Each craft needs one of these on the left and one on the right, 800 a year in all, to carry a front motor of a quadcopter out from its body. Measured from the outer M3 clamping screw, with x toward the motor and y aft, the motor's axis is at x 116.5 mm, with four M3 screws on a 19 mm circle and a bell 33.5 mm across; a second M3 screw passes at (-13.4, -4.9), and an electronics screw at (-16.1, 21.2) must stay in place when a broken arm is changed. Two flat decks clamp the root and end 6 and 6.5 mm beyond the outer screw; the motor pulls up with 25 N, three 2.1 mm leads lie along the top, the propeller blows down on it, and as students file and drill these parts outdoors and in class, carbon and glass fibre are barred.

Stiffness decides the material. With fibre laminates barred, phenolic would bend about 8 mm under 25 N at this length; aluminium 7075-T6, 6 mm thick, bends about 0.8 mm. Where the arm leaves the decks, 25 N x 110 mm on a section of 11.3 x 6 mm gives 40 MPa, far below yield.

It is routed from plate as a flat profile, the same from both faces, so the left arm turned over is the right one.

The beam tapers from 11.5 mm to about 9 mm, because the moment falls toward the motor and a narrow beam blocks less of the propeller's air. It still carries three leads side by side. At the motor it widens to some 20 mm for the screws, and a tip runs on 25 mm past the axis, 8 mm beyond the bell, to take knocks.

At the electronics screw the root has an open fork 3.2 mm wide, so the arm draws out once that screw is slackened.

CAD program (CadQuery, mm):

```python
"""Front arm."""

import math

import cadquery as cq

ARM_T = 6
M3_CLEAR = 3.2
FRONT_POST = (15.2, -36.5)
FRONT_BOLT, REAR_BOLT = (29, -33), (29.5, 55.5)
STACK_Y, STACK_PITCH = 5, 30.5  # standard 30.5 mm stack, M3
FRONT_ANGLE, FRONT_REACH = -6, 116.5
REAR_ANGLE, REAR_REACH = 44, 125.5
ARM_W, ARM_TAPER = 11.5, 0.025  # width at the bolt, and its loss for each mm
NECK = 21  # from the motor's axis to where the pad begins
MOTOR_PAD = [(-11.5, 10.8, 3), (0, 10, 15), (9, 11, 4), (25, 2.2, 3)]
MOTOR_PCD, SHAFT_WINDOW = 19, 7.5  # motor foot: four M3 on a 19 mm circle
FRONT_ROOT = [(33, -27, 10), (20.5, -18, 10), (20.5, -5.5, 4.5), (10, -5.5, 4.5), (10, -22, 4), (8, -41, 4), (22, -41, 15)]
FORK_W, FORK_L = M3_CLEAR, 8  # round the stack screw, which is only slackened to change an arm


def both(*places):
    """Each place on the left side, and its twin on the right."""
    return [(side * x, y) for x, y in places for side in (1, -1)]


def square(y, pitch):
    return both((pitch / 2, y - pitch / 2), (pitch / 2, y + pitch / 2))


STACK = square(STACK_Y, STACK_PITCH)
ARMS = {"front": (FRONT_BOLT, FRONT_ANGLE, FRONT_REACH), "rear": (REAR_BOLT, REAR_ANGLE, REAR_REACH)}


def rounded(corners):
    """A polygon whose corners (x, y, radius) are rounded."""
    points = [(x, y) for x, y, _ in corners]
    shape = cq.Sketch().polygon(points + points[:1])
    for x, y, radius in corners:
        shape = shape.reset().vertices(cq.selectors.NearestToPointSelector((x, y, 0))).fillet(radius)
    return shape.reset()


def half_width(x):
    return (ARM_W - ARM_TAPER * x) / 2


def turned(x, y, angle):
    """A place turned about the origin by an angle in degrees."""
    c, s = math.cos(math.radians(angle)), math.sin(math.radians(angle))
    return c * x - s * y, s * x + c * y


def on_arm(which, x, y):
    """A place in the frame's plan, seen from the left arm's outer bolt."""
    bolt, angle, _ = ARMS[which]
    return turned(x - bolt[0], y - bolt[1], -angle)


def beam_start(which, x, side):
    """Where the straight beam leaves the root, in the frame's plan."""
    bolt, angle, _ = ARMS[which]
    dx, dy = turned(x, side * half_width(x), angle)
    return bolt[0] + dx, bolt[1] + dy, 10


which = "front"
root = [beam_start("front", 6, 1), *FRONT_ROOT, beam_start("front", 6, -1)]
post = FRONT_POST
stack_screw = STACK[0]

reach = ARMS[which][2]
edge = [(reach - NECK, half_width(reach - NECK), 15), *[(reach + x, y, r) for x, y, r in MOTOR_PAD]]
outline = rounded([(x, -y, r) for x, y, r in edge] + edge[::-1] + [(*on_arm(which, x, y), r) for x, y, r in root])

fork = cq.Vector(*on_arm(which, *stack_screw))
fork_middle = fork + fork.normalized() * (FORK_L / 2)
fork_angle = math.degrees(math.atan2(fork.y, fork.x))

result = (
    cq.Workplane("XY")
    .placeSketch(outline)
    .extrude(ARM_T / 2, both=True)
    .faces(">Z")
    .workplane(origin=(0, 0, 0))
    .pushPoints([(fork_middle.x, fork_middle.y)])
    .slot2D(FORK_L + FORK_W, FORK_W, fork_angle)
    .cutThruAll()
    .pushPoints([(0, 0), on_arm(which, *post)])
    .hole(M3_CLEAR)
    .pushPoints([(reach, 0)])
    .hole(SHAFT_WINDOW)
    .center(reach, 0)
    .polarArray(MOTOR_PCD / 2, 45, 360, 4)
    .hole(M3_CLEAR)
)
```
